The top surface of a drone's right outer wing panel. Measure x outboard from the aircraft's centre plane and y aft from the leading edge of the straight part of the wing, in mm.

- Section NACA 2412. Chord 336 up to x 1070; from y 11 to 297 at x 1650; from y 62 to 252 at x 2090.
- Centre wing ends at x 700; the wing tip starts at x 2090.
- The lower skin meets it on the chord plane, at both edges.
- Rigid foam and ribs are bonded underneath. At 3.8 g the skin sees about 8 MPa of compression.
- The aileron's hinge starts at x 1153, y 249, and runs 934 outboard, swept 2.7 degrees forward. Its round nose has a radius of 10.2 inboard and 6 outboard. A horn stands 3 inboard of its root.
- Annual need: 24.

This is a shallow, open shape, which suits vacuum forming in polycarbonate: one simple mould serves 24 a year. The wall is 1.4 mm. Alone it would buckle early, but on bonded foam I expect it to wrinkle only at about 19 MPa, against the 8 it sees.

The skin stops 0.09 short of the chord plane, so the two halves meet with a glue line between them. It also ends 0.09 outside the joint at x 700.

The router cuts away the aileron's place. The cut edge lies 6.5 ahead of the hinge at the root and about 4.4 at the far end, so a lip covers the front of the aileron's nose and narrows the gap. The cut starts 5 inboard of the aileron's root, which leaves 2 beside the horn. Its inner corner is rounded to 2. A hairline groove 0.2 deep crosses the skin at x 1070.

CAD program (CadQuery, mm):

```python
"""Starboard upper skin.

x runs to port, so the skin lies at negative x; y = 0 lies 135 aft of the straight part's leading edge, and z = 0 is the chord plane, with z up.
"""

import cadquery as cq

SPAN = 4500
SEAM = 0.09  # each moulded half stops this short of its parting plane
PORT = (1, 0, 0)


def evenly(first, last, count):
    return [first + (last - first) * k / (count - 1) for k in range(count)]


def through(rows, keys, key):
    """The row at key, on curves that pass through the given rows and never overshoot them."""
    k = min(max(sum(other <= key for other in keys) - 1, 0), len(keys) - 2)

    def rate(j):
        return [(b - a) / (keys[j + 1] - keys[j]) for a, b in zip(rows[j], rows[j + 1])]

    def slope(j):
        return [2 * p * q / (p + q) if p * q > 0 else 0 for p, q in zip(rate(max(j - 1, 0)), rate(min(j, len(keys) - 2)))]

    h = keys[k + 1] - keys[k]
    t = (key - keys[k]) / h
    return [(1 + 2 * t) * (1 - t) ** 2 * a + t * (1 - t) ** 2 * h * p + t * t * (3 - 2 * t) * b + t * t * (t - 1) * h * q
            for a, b, p, q in zip(rows[k], rows[k + 1], slope(k), slope(k + 1))]


# NACA 2412
PLAN = [(0, -135, 201), (1070, -135, 201), (1250, -134, 191), (1450, -131, 177), (1650, -124, 162), (1830, -113, 148), (1980, -97, 133),
        (2090, -73, 117), (2150, -50, 102), (2200, -16, 86), (2235, 20, 72), (SPAN / 2, 44, 62)]
CAMBER = 0.02
WALL = 1.4
THICKNESS = 0.12


def edges_at(x):
    return through(PLAN, [row[0] for row in PLAN], x)[1:]


def foil_point(x, s, depth=0.0):
    """y and z, depth under the upper surface; s squared is the share of the chord."""
    le, te = edges_at(x)

    def skin(t):
        u = t * t
        half = 5 * THICKNESS * (0.2969 * t - 0.126 * u - 0.3516 * u ** 2 + 0.2843 * u ** 3 - 0.1015 * u ** 4)
        line = CAMBER * ((0.8 * u - u * u) / 0.16 if u < 0.4 else (0.2 + 0.8 * u - u * u) / 0.36)
        return cq.Vector(le + (te - le) * u, (te - le) * (line + half))

    way = (skin(s + 1e-5) - skin(s - 1e-5)).normalized()
    point = skin(s) + cq.Vector(way.y, -way.x) * depth
    return point.x, point.y


def half_foil_section(x, depth, past):
    """Half a section, closed beyond the parting plane; the inside runs on at the slope of its trailing edge."""
    curve = [foil_point(x, s, depth) for s in evenly(0, 1, 19)]
    tail, nose = curve[-1], curve[0]
    # the points are evenly spaced in the spline's parameter, so that lofts match point for point
    return (
        cq.Workplane("YZ", origin=(x, 0, 0))
        .spline(curve, parameters=list(range(len(curve))))
        .lineTo(tail[0] + past * (5 if depth else 0.1), -past)
        .lineTo(nose[0] - past * 0.1, -past)
        .close()
        .val()
    )


def half_foil(xs, depth, past):
    """The upper side of an airfoil, carried past the chord plane."""
    return cq.Workplane(obj=cq.Solid.makeLoft([half_foil_section(x, depth, past) for x in xs]))


JOINT_X = 700
TIP_X = 2090
PANEL_XS = (JOINT_X + SEAM, TIP_X)
STATIONS = evenly(PANEL_XS[0] - 12, PANEL_XS[1] + 12, 33)
TAPER_X, PANEL_LINE_R, PANEL_LINE_DEPTH = PLAN[1][0], 1, 0.2  # a round-bottomed hairline crosses the upper skin where the taper starts
AILERON_X = 1153
AILERON_Y = 114
AILERON_Z = 4.4
AILERON_SWEEP = 2.7
AILERON_LENGTH = 934
AILERON_LINE = (
    cq.Location((AILERON_X, AILERON_Y, AILERON_Z), (0, 0, 1), -AILERON_SWEEP)
    * cq.Location((0, 0, 0), (0, 1, 0), 0.11)
)
HORN_T = 3


def flat_point(hinge, x, y):
    return (hinge * cq.Location((x, y, 0))).toTuple()[0][:2]


def aileron_cutout():
    """What the skin loses to the aileron."""
    start, end = -HORN_T - 2, AILERON_LENGTH + 25
    corners = [(start, -6.5), (end, -4.4), (end, 110), (start, 110)]
    return (
        cq.Workplane("XY", origin=(0, 0, -40))
        .polyline([flat_point(AILERON_LINE, x, y) for x, y in corners])
        .close()
        .extrude(80)
        .edges("|Z")
        .fillet(2)
    )


def panel_line():
    """The centres of the hairline's rounding, y and z; it runs out short of both edges."""
    shares = evenly(0.1, 0.99, 36)
    return [foil_point(TAPER_X, s, PANEL_LINE_DEPTH * (1 if shares[0] < s < shares[-1] else -3) - PANEL_LINE_R) for s in shares]


def make_port_upper_skin():
    limits = cq.Workplane("XY", origin=(PANEL_XS[0], -200, SEAM)).box(
        PANEL_XS[1] - PANEL_XS[0], 1500, 50 - SEAM, centered=False
    )
    line = cq.Workplane("YZ", origin=(TAPER_X, 0, 0)).spline(panel_line())
    start = cq.Plane(origin=line.val().positionAt(0), xDir=PORT, normal=line.val().tangentAt(0))
    hairline = cq.Workplane(start).circle(PANEL_LINE_R).sweep(line)
    return (
        half_foil(STATIONS, 0, 3)
        .cut(half_foil(STATIONS, WALL, 8))
        .intersect(limits)
        .cut(aileron_cutout())
        .cut(hairline)
    )


result = make_port_upper_skin().mirror("YZ")
```
